Pressure in a sealed vial is read through its rubber septum: the septum bulges against this small piston, which passes the force on to a load cell.

Heights in mm above the bench, clamp open.

- It slides in a holder with an 8.2 mm bore. The holder's lower face, at 208.5, seals the septum; a ledge at 211.5 must keep the piston from falling out.
- Above the ledge there is room 12 mm across.
- The load cell's 3 mm boss is at 212.7. It must carry no load while the vial is open.
- An O-ring, 6.5 × 1 mm, keeps vapour from the cell.
- Up to 35 bar, with hot solvents; it comes out for cleaning.
- 300 a year.

Septum and solvent touch this face, so it is 303 stainless, turned from bar with that face first.

The stem is 8 mm across, 0.1 mm clear of the bore all round. Its area of 50 mm² turns 35 bar into 176 N on the cell. The face stands 0.2 mm proud of the holder, with a small chamfer, so the septum reaches it first and lifts it.

A flange 11 mm across and 1 mm thick rests on the ledge. Its top is at 212.5, 0.2 mm under the cell's boss: nothing loads the cell at rest, and the piston is flush with the sealing face when it begins to read.

The O-ring's groove has a 6.5 mm root and is 1.4 mm wide. From root to bore there is 0.85 mm for a 1 mm cord, a squeeze of 15%, which seals without much drag.

The part in CadQuery (millimetres):

```python
"""Button."""

import cadquery as cq

SEAL_Z = 208.5
HOLDER_Z = (211.5, 218)
CELL_Z = (212.7, 217.7)
BUTTON_SEAL = (3.25, 210, 1, 1.4)


def groove(r, z):
    """A ring between two radii and two heights, cut away."""
    return cq.Workplane("XY", origin=(0, 0, z[0])).circle(r[1]).circle(r[0]).extrude(z[1] - z[0])


def about(middle, width):
    return middle - width / 2, middle + width / 2


BUTTON = [(0, SEAL_Z - 0.2), (3.7, SEAL_Z - 0.2), (4, SEAL_Z + 0.1), (4, HOLDER_Z[0]), (5.5, HOLDER_Z[0]), (5.5, CELL_Z[0] - 0.2), (0, CELL_Z[0] - 0.2)]

button = (
    cq.Workplane("XZ")
    .polyline(BUTTON)
    .close()
    .revolve(360, (0, 0, 0), (0, 1, 0))
    .cut(groove((BUTTON_SEAL[0], 4), about(BUTTON_SEAL[1], BUTTON_SEAL[3])))
)

result = button
```
